This plate closes the upper end of a solar cleaning robot and carries its drives. Positions (x, height) in mm, seen from outside: x from the middle of the robot's beam, height from the top of the solar modules' frames. Housings, gearmotors, beam and hook sit on the inner face, the chain case and roller blocks on the outer one.
- Wheel housings: spigot 38 x 8, three M5 on 52, at (±205, 50).
- Brush housing: spigot 38, M5 at x ±27, at (0, 50); slides 6 down, sealed.
- Gearmotors: pilot 40, four M5 on 52, at (±119, 98).
- M8 idlers: (-164, 95) fixed; (-72, 101), (35, 103) adjustable.
- Beam, from height 158 up: M6 (±132, 202), (±142, 171); 6 mm dowels (±127, 174), (±138, 188).
- Chain case: gasketed rim with rounded corners at (±246, 14), (±246, 100), (±130, 140); M4 (0, 124), (±207, 96), (±95, 43).
- Roller blocks: M5 (±177, 4), (±233, 4); one roller pushes outward with 750 N at height -23.
- Hook: M6 (±45, 25).
- Sensors: M12 x 1 (±260, -19); M4 (144, 40), (144, 60), M16 gland (122, 50); 12 mm lead holes (±95, 5).

Outdoors, 300 a year. Keep it light.

Nearly everything here is a hole in one plane, so the part is a flat 8 mm plate of 6061-T6. The outline is cut by laser, then bores, slots and threads are machined. The thickness matches the housings' spigots and holds the threads without inserts.

The brush housing sits in a slot 38.1 mm wide that runs 6 mm down. An O-ring groove 1.15 mm deep surrounds it, so the chain space stays sealed at any height. The two adjustable idlers get 9 mm slots, 24 mm long. Lugs reach out to x = ±272 to carry the range sensors ahead of the wheels.

To save weight, a pocket 5.5 mm deep is milled between the beam's rails. It leaves a strip 60 mm wide and 8 mm thick on each side. If one strip took the whole roller load, it would see 750 N x 181 mm / 640 mm³ = 212 MPa where the beam begins, against about 275 MPa proof. Powder coat protects the plate outdoors. The bores, brush slot, O-ring groove, dowel holes and threads are masked, since the coat is thicker than their play.

The model, in CadQuery:

```python
"""Upper plate: x across, y the height, z = 0 at the inner face and z pointing outward."""

import math
import cadquery as cq

MODULE_LENGTH = 2000
SEAM = 20
SPAN = 2 * MODULE_LENGTH + SEAM
CLEAR = {3: 3.4, 4: 4.5, 5: 5.5, 6: 6.6, 8: 9}
LEAD_IN = 0.5
EDGE_BREAK = 0.3
AXIS_Z = 50
UPPER_BASE = 205
PLATE_T = 8
PORTS = [(132, 202), (142, 171)]
DOWELS = [(127, 174), (138, 188)]
DOWEL_HOLE = 6.1
EAR_TOP = [(160, 200, 14), (143, 234, 16), (98, 234, 14)]
SPIGOT_D = 38
FLANGE_CIRCLE, FLANGE_SCREWS = 52, 3
BRUSH_DROP, SLIDE_PLAY, HEIGHT_BOLT_X = 6, 0.1, 27  # the brush's three bearings are set lower in slots as its pile wears
SLOT_SEAL_LAND = 1
SLOT_GROOVE = (2, 1.15)
UPPER_MOTOR, BRUSH_MOTOR = (-119, 98), (119, 98)
UPPER_IDLER = (-72, 101)
FIXED_IDLER = (-164, 95)
BRUSH_IDLER, BRUSH_IDLER_SET = (35, 103), 1  # just above the middle of its slot: it rises as the chain wears, and falls as the brush is set lower
IDLER_SLOT, IDLER_SET = 24, 6.5  # a new travel chain holds its idler near the top of the slot, with 14 left to take up wear
MOTOR_PILOT = 40
MOTOR_CIRCLE = 52
CASE_LOW = 14
UPPER_CASE = [(246, CASE_LOW, 14), (246, 100, 22), (130, 140, 30)]
UPPER_POSTS = [(0, 124), (-207, 96), (207, 96), (-95, 43), (95, 43)]
RANGE_LUG = [(248, -3, 4), (248, -31, 11), (272, -31, 11), (272, -6, 12), (246, 28, 20)]  # carries a range sensor outboard of the guide roller
UPPER_PLATE = [(72, CASE_LOW, 6), (80, -9, 8), (110, -9, 8), (120, -3, 6), *RANGE_LUG, UPPER_CASE[1], (160, 130, 4), *EAR_TOP, (84, 205, 8)]
UPPER_POCKET, UPPER_POCKET_DEPTH = [(100, 136, 10), (100, 160, 10), (78, 197, 10)], 5.5  # in the inner face, between the beam's rails
GUIDE_D = 78
UPPER_GUIDE = (UPPER_BASE, SPAN + GUIDE_D / 2, -3)
BLOCK = (72, 26, 14)
BLOCK_SCREW_X = 28
HOOK_SCREW = (45, 25)
RANGE_AT = (260, -19)
RANGE_HOLE_AT = (95, 5)
COUNTER_SCREW = (144, 10)
COUNTER_GLAND_X = 122
RANGE_HOLE = 12
SIDES = (1, -1)


def outline(corners):
    """A closed outline through corners (x, y, radius)."""
    path = cq.Workplane("XY")
    for i, (x, y, radius) in enumerate(corners):
        corner = cq.Vector(x, y)
        back = (cq.Vector(*corners[i - 1][:2]) - corner).normalized()
        ahead = (cq.Vector(*corners[(i + 1) % len(corners)][:2]) - corner).normalized()
        half_angle = back.getAngle(ahead) / 2
        reach = radius / math.tan(half_angle)
        start, end = corner + back * reach, corner + ahead * reach
        middle = corner + (back + ahead).normalized() * (radius / math.sin(half_angle) - radius)
        path = path.lineTo(start.x, start.y) if i else path.moveTo(start.x, start.y)
        path = path.threePointArc((middle.x, middle.y), (end.x, end.y))
    return path.close()


def whole(half):
    """The corners of a right half, followed by their mirror images."""
    return half + [(-x, *rest) for x, *rest in reversed(half)]


def pair(x, *rest):
    return [(side * x, *rest) for side in SIDES]


def on_circle(centre, diameter, count, start):
    angles = [math.radians(start + 360 * k / count) for k in range(count)]
    return [(centre[0] + diameter / 2 * math.cos(a), centre[1] + diameter / 2 * math.sin(a)) for a in angles]


def flange_screws(x, y=AXIS_Z):
    return on_circle((x, y), FLANGE_CIRCLE, FLANGE_SCREWS, 90)


def motor_screws(centre):
    return on_circle(centre, MOTOR_CIRCLE, 4, 45)


CAP_SCREWS, CAP_DOWELS = ([spot for port in ports for spot in pair(*port)] for ports in (PORTS, DOWELS))
BLOCK_SCREWS = [(side * UPPER_GUIDE[0] + x, UPPER_GUIDE[2] + BLOCK[2] / 2) for side in SIDES for x in (BLOCK_SCREW_X, -BLOCK_SCREW_X)]
COUNTER_SCREWS = [(COUNTER_SCREW[0], AXIS_Z + side * COUNTER_SCREW[1]) for side in SIDES]
RANGE_HOLES, COUNTER_GLAND = pair(*RANGE_HOLE_AT), (COUNTER_GLAND_X, AXIS_Z)
HEIGHT_BOLTS = pair(HEIGHT_BOLT_X, AXIS_Z)
BRUSH_SLOT = SPIGOT_D + SLIDE_PLAY
SLOT_ISLAND = BRUSH_SLOT + 2 * SLOT_SEAL_LAND
UPPER_HOLES = {
    "bores": {SPIGOT_D: pair(UPPER_BASE, AXIS_Z), MOTOR_PILOT: [UPPER_MOTOR, BRUSH_MOTOR]},
    "tapped": {(4, 0.7): UPPER_POSTS + COUNTER_SCREWS, (5, 0.8): flange_screws(UPPER_BASE) + flange_screws(-UPPER_BASE) + HEIGHT_BOLTS, (6, 1): pair(*HOOK_SCREW), (12, 1): pair(*RANGE_AT), (16, 1.5): [COUNTER_GLAND]},
    "drilled": {CLEAR[5]: motor_screws(UPPER_MOTOR) + motor_screws(BRUSH_MOTOR) + BLOCK_SCREWS, CLEAR[6]: CAP_SCREWS, CLEAR[8]: [FIXED_IDLER], DOWEL_HOLE: CAP_DOWELS, RANGE_HOLE: RANGE_HOLES}}


def drop_slot(x, y, width, depth):
    """A slot that reaches down from x, y as far as the brush can be lowered."""
    return cq.Workplane("XY").pushPoints([(x, y - BRUSH_DROP / 2)]).slot2D(BRUSH_DROP + width, width, 90).extrude(depth)


holes = UPPER_HOLES
inner = cq.Workplane(cq.Plane(origin=(0, 0, 0), xDir=(1, 0, 0), normal=(0, 0, -1)))  # looks inward, so its y points down
outer = cq.Workplane("XY", origin=(0, 0, PLATE_T))

plate = (
    outline(whole(UPPER_PLATE))
    .pushPoints([(UPPER_IDLER[0], UPPER_IDLER[1] - IDLER_SET), (BRUSH_IDLER[0], BRUSH_IDLER[1] - BRUSH_IDLER_SET)])
    .slot2D(IDLER_SLOT, CLEAR[8], 90)
    .extrude(PLATE_T)
    .faces("|Z").edges().chamfer(EDGE_BREAK)
)
for d, spots in holes["bores"].items():
    plate = plate.copyWorkplane(inner).pushPoints([(x, -y) for x, y in spots]).cskHole(d, d + 2 * LEAD_IN, 90)
for (size, _), spots in holes["tapped"].items():
    plate = plate.copyWorkplane(outer).pushPoints(spots).hole(size)
for d, spots in holes["drilled"].items():
    plate = plate.copyWorkplane(outer).pushPoints(spots).hole(d)

plate = plate.cut(drop_slot(0, AXIS_Z, BRUSH_SLOT, PLATE_T))
island, rim = (drop_slot(0, AXIS_Z, width, SLOT_GROOVE[1]) for width in (SLOT_ISLAND, SLOT_ISLAND + 2 * SLOT_GROOVE[0]))
plate = plate.cut(rim.cut(island))
plate = plate.cut(outline(whole(UPPER_POCKET)).extrude(UPPER_POCKET_DEPTH))

result = plate
```
